A machine stand's top frame is bolted to its legs at four corners, and each M8 bolt passes upright through a rectangular stainless tube, 60 wide and 30 high with 1.5 mm walls. The part keeps that tube from collapsing: a 16 mm washer presses on the upper wall, a flat steel leg plate lies against the underside, and the bolt clamps with up to 12 kN. The lower wall may be opened up to 20 mm round the bolt, and the frame is washed down with the rest of the stand. We need 1,200 a year.

The clamp force has to pass from the upper wall to the leg plate without bending the tube. A plain ring does that. It enters through the lower wall, stops against the inside of the upper one and ends flush with the underside, so its length is 30 - 1.5 = 28.5 mm.

The bore is 9 mm, normal clearance for M8. With 14 mm outside, the section is π/4 x (14² - 9²) = 90 mm², and 12 kN gives 133 MPa, below the yield of about 205 MPa for 304. Stainless 304 also welds to a stainless frame and needs no paint inside the tube.

It is sawn from tube and welded in at the lower wall, so it can't drop out when the leg is taken off. The weld is then ground flush with the underside, because a bead left standing would hold the leg plate off the sleeve. Square, clean ends matter more than the diameter.

The model, in CadQuery:

```python
"""Crush sleeve."""

import cadquery as cq

FRAME_H = 30
FRAME_WALL = 1.5
SLEEVE_D = 14
CLEAR = {3: 3.4, 4: 4.5, 5: 5.5, 6: 6.6, 8: 9}

bore = CLEAR[8]
outside = SLEEVE_D
length = FRAME_H - FRAME_WALL

result = cq.Workplane("XY").circle(outside / 2).circle(bore / 2).extrude(length)
```
